An incubator's glass door is pressed 3 mm into its gasket by a quarter turn of a knob. Your part is the bolt that the knob turns.

It turns about the knob's axis, flat on a steel plate that reaches 34 mm outboard. Latched, it points outboard; free, it points up. The knob's boss drives it: 12.5 mm diameter, flats 9 mm apart that lie level when latched, 1.8 mm long. A 5 mm pin stands in the plate, 15 mm inboard of the axis, and has to stop the turn at both ends. The knob, 47 mm wide, should cover that mechanism.

The keeper's roof begins 48 mm outboard and its pocket ends at 61 mm. The roof is 2 mm in front of the plate, with an 18° ramp leading to it. A user may apply 3 N·m: at 50 mm that is 60 N, which on the ramp, with a friction of 0.2, presses the bolt toward the glass with about 110 N.

It must bear 180 °C and 70 % ethanol. We need 1,500 a year.

Everything the bolt does lies in one plane, so it is a flat piece, laser-cut from 2 mm stainless 304 that is work-hardened by rolling. That thickness fills the gap between plate and keeper. Tumbling rounds the edges that run up the ramp.

The arm is 17 mm wide and reaches 53 mm, which puts 5 mm of it under the keeper's roof. Pressed at 50 mm and supported at the plate's edge, it bends with 110 N × 16 mm = 1,760 N·mm. On 17 × 2² / 6 = 11.3 mm³ that is 155 MPa. Annealed 304 yields at about 210 MPa at room temperature, but at only about 130 MPa at 180 °C, so 3 N·m on a hot door would begin to bend the arm for good. The sheet is therefore ordered with a yield of at least 350 MPa. Even if heat takes the same share of that, 350 × 130 / 210 = about 215 MPa is left at 180 °C, which the arm's 155 MPa doesn't reach.

A 43 mm disc round the axis holds the stop: a curved slot, 5.3 mm wide at 15 mm radius, whose ends meet the pin after about 90°. It leaves 6 mm of metal toward the centre and almost 4 mm outside, and the knob hides it.

The centre hole copies the knob's boss with 0.2 mm of play, so the flats carry the torque and the screw doesn't.

The part in CadQuery (millimetres):

```python
"""Latch bolt."""

import math

import cadquery as cq

BOLT_T = 2  # 304 sheet, work-hardened to a yield of at least 350 MPa
BOLT_L = 53
BOLT_W = 17
KNOB_TURN = 90
KNOB_STOP = 15
KNOB_KEY = (12.5, 9)
BOLT_R = 21.5
STOP_D = 5


def double_d(d, flats):
    y = flats / 2
    x = math.sqrt((d / 2) ** 2 - y**2)
    return (
        cq.Workplane("XY")
        .moveTo(-x, -y)
        .lineTo(x, -y)
        .threePointArc((d / 2, 0), (x, y))
        .lineTo(-x, y)
        .threePointArc((-d / 2, 0), (-x, -y))
        .close()
    )


def arc_slot(radius, start, end, width):
    def point(r, angle, along=0):
        a = math.radians(angle)
        return (
            r * math.cos(a) - along * math.sin(a),
            r * math.sin(a) + along * math.cos(a),
        )

    w = width / 2
    middle = (start + end) / 2
    return (
        cq.Workplane("XY")
        .moveTo(*point(radius + w, start))
        .threePointArc(point(radius + w, middle), point(radius + w, end))
        .threePointArc(point(radius, end, w), point(radius - w, end))
        .threePointArc(point(radius - w, middle), point(radius - w, start))
        .threePointArc(point(radius, start, -w), point(radius + w, start))
        .close()
    )


bolt = (
    cq.Workplane("XY")
    .center(-BOLT_L / 2, 0)
    .rect(BOLT_L, BOLT_W)
    .extrude(BOLT_T)
    .edges("|Z")
    .fillet(1.5)
)

result = (
    cq.Workplane("XY")
    .circle(BOLT_R)
    .extrude(BOLT_T)
    .union(bolt)
    .cut(double_d(*[size + 0.2 for size in KNOB_KEY]).extrude(BOLT_T))
    .cut(arc_slot(KNOB_STOP, 0.4, KNOB_TURN - 0.4, STOP_D + 0.3).extrude(BOLT_T))
)
```
